We need the top of a servo case, which also mounts the servo. Datum: its joint with the deck, plan centre. The deck is 23 x 12 mm, with four tongues, 0.8 x 1.6 mm and 1.6 mm high, at x = ±10.9, y = ±2. Screws of 1.2 mm come up at x = ±10.2, y = ±4.7, to z = 3.6.

At x = 5.8 a 4 x 7 x 2 mm ball bearing starts at z = 6.4 and takes 34 N sideways. The output's 3.9 mm spline passes up through it; the horn runs above z = 9.8. At x = -0.05 a 1.2 mm gear pin ends at z = 7.4, takes 22 N, and has gears up to z = 5.57. Wheels 9.33 mm across turn on both axes.

The output's lug, 1.9 mm wide, top at z = 6.22, points to +x and must stop at 90 degrees each way. The frame has 2 mm screws at 27.8 mm centres. A roof label measures 5.1 x 8.4 mm. Make 20,000 a year.

Bearing seat, pin socket, stops and mounts in one piece call for a moulding; PA6-GF30 gives the stiffness. Main walls are 0.85 mm.

The bearing presses into a 6.98 mm seat and stops on its outer ring, with 0.1 mm of relief over the inner one. Its boss is 8.7 mm across and ends at z = 9.3, below the horn. The pin's socket is 1.188 mm, for a light press, and starts at z = 5.64, leaving the gears 0.07 mm. A 2.6 mm web ties it to the bearing's housing, so the gear forces don't spread the two centres.

Two ribs have faces 0.95 mm behind the output's axis, half the lug's width, so the lug lands flat at 90 degrees. Between the bearing's housing and the side wall, both ribs run on up to the roof at z = 7.3. If they ended at z = 6.6, a pocket of about 0.5 x 0.25 mm would stay open over one corner of each, and the mould's core couldn't draw out of it. Screws form their threads in 1.0 mm pilot holes. The tabs are 3 mm thick with 2.4 mm holes, slotted to the ends. The label lies in a 0.15 mm recess.

The part in CadQuery (millimetres):

```python
"""Gear cover."""

import math
import cadquery as cq

CASE_L = 23
CASE_W = 12
CASE_R = 0.9
DRAFT = 0.5
WALL = 0.85
LEAD_IN = 0.2
BLEND = 0.2
TONGUE_PITCH, TONGUE_SIZE, TONGUE_H, LIP_PLAY = (21.8, 4), (0.8, 1.6), 1.6, 0.05  # four tongues clock the deck in the cover before the gear pin enters
INSIDE_R = 0.25  # in the mouldings' corners
SCREW_X, SCREW_Y = 10.2, 4.7
SCREW_HOLE, SCREW_PILOT, SCREW_PILOT_DEPTH = 1.4, 1.0, 4.3
MODULE = 0.3
PINION_TEETH = 9
WHEEL_TEETH = 30
OUTPUT_X = 5.8
PIN_X = OUTPUT_X - MODULE * (PINION_TEETH + WHEEL_TEETH) / 2
FLOAT = 0.07
FIRST_WHEEL_T = 0.7
WHEEL_T = 1.0
WHEEL_GAP = 0.45  # from one wheel's face to the next; 0.18 is left at full end play
COLLAR_H = 0.15
THRUST_Z = -0.65
FIRST_Z = THRUST_Z + FLOAT
SECOND_Z = FIRST_Z + FIRST_WHEEL_T + WHEEL_GAP
THIRD_Z = SECOND_Z + WHEEL_T + WHEEL_GAP
OUTPUT_Z = THIRD_Z + WHEEL_T + WHEEL_GAP
THIRD_FACE = 2.4
PIN_D, PIN_L, PIN_Z, PIN_BOSS_D = 1.2, 9, -1.6, 2.9
PIN_PRESS = 0.012  # tight at both ends: it stands on the floor of the cover's boss, over a rib of the deck
BEARING_D = 7
BEARING_T = 2
BEARING_Z = 6.4
BEARING_OUTER_BORE = 6.2
BEARING_PRESS = 0.02  # in the cover's nylon
OUTPUT_T = 1.8
STOP_W = 1.9
ROOF, HOOD_W = 8.3, 9.9
ROOF_LINE, ROOF_KNEE_R = [(-CASE_L / 2, 6.85), (-6.2, ROOF), (8.3, ROOF), (CASE_L / 2, 7.35)], 2
LEDGE_LINE, LEDGE_KNEE_R = [(-CASE_L / 2, 5.5), (4.8, 7.1), (7.3, 7.1), (CASE_L / 2, 6.0)], 4
BOSS_D, BOSS_TOP, BOSS_HOLE = 8.7, 9.3, 4.3
TAB_SPAN, TAB_T, TAB_R, TAB_STEP_Z, TAB_STEP = 31.3, 3, 1.6, 1, 0.07
MOUNT_PITCH, MOUNT_HOLE, MOUNT_SLOT, MOUNT_SLOT_R = 27.8, 2.4, 1.5, 0.35  # for 2 mm mounting screws
EYE_PITCH, EYE_SIZE, EYE_R = (27.2, 7.1), (1.7, 2.3), 0.7
RECESS_X, RECESS_SIZE, RECESS_R, RECESS_DEPTH = -3, (5.4, 8.7), 0.4, 0.15
COVER_POST_R = SCREW_PILOT / 2 + WALL
RELIEF_H = 0.1  # over the bearing's inner ring
PIN_WEB_W = 2.6  # a web ties the gear pin's boss to the bearing's housing
STOP_RIB_T, STOP_RIB_Z = 1.2, OUTPUT_Z + OUTPUT_T + 0.15
SCREWS = [(x * SCREW_X, y * SCREW_Y) for x in (-1, 1) for y in (-1, 1)]


def room_plan(wall, post_r, width=CASE_W):
    """The inside of a storey of the case."""
    # each post's circle starts on its outer side, within the wall
    posts = [cq.Location((x, y, 0), (0, 0, 1), 0 if x > 0 else 180) for x, y in SCREWS]
    return (
        cq.Sketch()
        .rect(CASE_L - 2 * wall, width - 2 * wall)
        .push(posts)
        .circle(post_r, mode="s")
        .reset()
        .vertices()
        .fillet(2 * INSIDE_R)
        .reset()
    )


def drafted(plan, z0, z1, draft=DRAFT):
    """A prism on a plan at z0, which narrows by the draft toward z1."""
    return cq.Workplane("XY", origin=(0, 0, z0)).placeSketch(plan).extrude(z1 - z0, taper=draft)


def case_plan(width=CASE_W):
    return cq.Sketch().rect(CASE_L, width).vertices().fillet(CASE_R).reset()


def under_line(plan, line, knee_r, drop=0):
    """A drafted prism on a plan, up to a line in side view, and rounded there; dropped under that line it is a room."""
    points = [(-CASE_L, -1), (CASE_L, -1), (CASE_L, line[-1][1] - drop)]
    points += [(x, z - drop) for x, z in line[::-1]]
    points += [(-CASE_L, line[0][1] - drop), (-CASE_L, -1)]
    knee_x = CASE_L / 2 - WALL
    side = (
        cq.Sketch()
        .polygon(points)
        .vertices(cq.selectors.BoxSelector((-knee_x, 0, -1), (knee_x, BOSS_TOP, 1)))
        .fillet(knee_r - drop)
        .reset()
    )
    storey = drafted(plan, 0, BOSS_TOP).intersect(
        cq.Workplane("XZ").placeSketch(side).extrude(CASE_W, both=True)
    )
    roof = storey.faces().filter(lambda f: f.normalAt().z > 0.5)
    # the roof's outline, without the lines across it at the knees
    return roof.edges("<X or >X or (not |Y)").fillet(INSIDE_R if drop else BLEND)


def tab_tier(step, z0, z1):
    """In each tab a screw hole, slotted to the end, between two oblong eyes."""
    ends = [(-TAB_SPAN / 2, 0), (TAB_SPAN / 2, 0)]
    plan = (
        cq.Sketch()
        .rect(TAB_SPAN - 2 * step, CASE_W - 2 * step)
        .vertices()
        .fillet(TAB_R)
        .reset()
        .push(ends)
        .rect(TAB_SPAN - MOUNT_PITCH, MOUNT_SLOT + 2 * step, mode="s")
        .reset()
        .vertices(cq.selectors.BoxSelector((-TAB_SPAN, -MOUNT_SLOT, -1), (TAB_SPAN, MOUNT_SLOT, 1)))
        .fillet(MOUNT_SLOT_R)
        .reset()
    )
    holes = (
        cq.Sketch()
        .rarray(*EYE_PITCH, 2, 2)
        .rect(*(size + 2 * step for size in EYE_SIZE))
        .reset()
        .vertices()
        .fillet(EYE_R)
        .reset()
        .push([(-MOUNT_PITCH / 2, 0), (MOUNT_PITCH / 2, 0)])
        .circle(MOUNT_HOLE / 2 + step)
        .reset()
    )
    return drafted(plan, z0, z1).cut(drafted(holes, z0, z1, -DRAFT))


def socket(radius, depth, mouth_r, mouth_depth):
    """A round hole upward from the origin, with a conical mouth."""
    return (
        cq.Workplane("XZ")
        .polyline([(0, 0), (mouth_r, 0), (radius, mouth_depth), (radius, depth), (0, depth)])
        .close()
        .revolve(360, (0, 0, 0), (0, 1, 0))
    )


def on_boss(edge):
    """The rim and the foot of the bearing's boss."""
    p = edge.startPoint()
    return edge.geomType() != "LINE" and abs(math.hypot(p.x - OUTPUT_X, p.y) - BOSS_D / 2) < 1e-3


pin_z, pin_r = THIRD_Z + WHEEL_T + THIRD_FACE + COLLAR_H + FLOAT, (PIN_D - PIN_PRESS) / 2
inner_h = ROOF - WALL - BEARING_Z
rib_x = OUTPUT_X - STOP_W / 2 - STOP_RIB_T / 2

cover = under_line(case_plan(HOOD_W), ROOF_LINE, ROOF_KNEE_R)
# the boss, blended into the roof
cover = cover.union(
    cq.Workplane("XY", origin=(OUTPUT_X, 0, BEARING_Z)).circle(BOSS_D / 2).extrude(BOSS_TOP - BEARING_Z)
)
cover = cover.edges().filter(on_boss).fillet(BLEND)
cover = cover.union(under_line(case_plan(), LEDGE_LINE, LEDGE_KNEE_R))
# mounting tabs
cover = cover.union(tab_tier(0, 0, TAB_STEP_Z))
cover = cover.union(tab_tier(TAB_STEP, TAB_STEP_Z, TAB_T).faces(">Z").edges().fillet(BLEND))
# gear room, and the pockets for the deck's tongues
cover = cover.cut(
    cq.Workplane("XY")
    .rarray(*TONGUE_PITCH, 2, 2)
    .rect(TONGUE_SIZE[0] + 2 * LIP_PLAY, TONGUE_SIZE[1] + 2 * LIP_PLAY)
    .extrude(TONGUE_H + LEAD_IN)
)
cover = cover.cut(under_line(room_plan(WALL, COVER_POST_R), LEDGE_LINE, LEDGE_KNEE_R, WALL))
cover = cover.cut(under_line(room_plan(WALL, COVER_POST_R, HOOD_W), ROOF_LINE, ROOF_KNEE_R, WALL + RECESS_DEPTH))
# the boss runs on inside as the bearing's housing
cover = cover.union(cq.Workplane("XY", origin=(OUTPUT_X, 0, BEARING_Z)).circle(BOSS_D / 2).extrude(inner_h))
# two ribs that stop the output's lug, and the boss of the gear pin with its web
rib_h = BEARING_Z - STOP_RIB_Z + LEAD_IN
ribs = (
    cq.Workplane("XY", origin=(rib_x, 0, STOP_RIB_Z))
    .rect(STOP_RIB_T, CASE_W - WALL)
    .extrude(rib_h)
    .cut(cq.Workplane("XY", origin=(OUTPUT_X, 0, STOP_RIB_Z)).circle((BEARING_D + LEAD_IN) / 2).extrude(rib_h))
)
cover = cover.union(ribs)
# within the hood the ribs run on into the roof, so that no pocket over their corners holds the mould's core
cover = cover.union(
    cq.Workplane("XY", origin=(rib_x, 0, BEARING_Z)).rect(STOP_RIB_T, HOOD_W - WALL).extrude(inner_h)
)
cover = cover.union(
    cq.Workplane("XY", origin=(PIN_X, 0, pin_z)).circle(PIN_BOSS_D / 2).extrude(ROOF - WALL - pin_z)
)
cover = cover.union(
    cq.Workplane("XY", origin=(PIN_X, 0, BEARING_Z)).box(
        OUTPUT_X - PIN_X - BEARING_D / 2, PIN_WEB_W, inner_h, centered=(False, True, False)
    )
)
# bearing seat with its lead-in, relief and the spline's hole
seat, top = (BEARING_D - BEARING_PRESS) / 2, BEARING_Z + BEARING_T
cover = cover.cut(
    cq.Workplane("XZ", origin=(OUTPUT_X, 0, 0))
    .polyline([
        (0, BEARING_Z), (seat + LEAD_IN / 2, BEARING_Z), (seat, BEARING_Z + LEAD_IN), (seat, top),
        (BEARING_OUTER_BORE / 2, top), (BEARING_OUTER_BORE / 2, top + RELIEF_H),
        (BOSS_HOLE / 2, top + RELIEF_H), (BOSS_HOLE / 2, BOSS_TOP), (0, BOSS_TOP),
    ])
    .close()
    .revolve(360, (0, 0, 0), (0, 1, 0))
)
# the gear pin's socket and the screws' pilot holes
cover = cover.cut(socket(pin_r, PIN_Z + PIN_L - pin_z, pin_r + LEAD_IN, LEAD_IN).translate((PIN_X, 0, pin_z)))
pilot = socket(SCREW_PILOT / 2, SCREW_PILOT_DEPTH, SCREW_HOLE / 2, 2 * LEAD_IN)
for x, y in SCREWS:
    cover = cover.cut(pilot.translate((x, y, 0)))
# the label's recess
cover = cover.cut(
    cq.Workplane("XY", origin=(RECESS_X, 0, ROOF - RECESS_DEPTH))
    .rect(*RECESS_SIZE)
    .extrude(RECESS_DEPTH)
    .edges("|Z")
    .fillet(RECESS_R)
)

result = cover
```
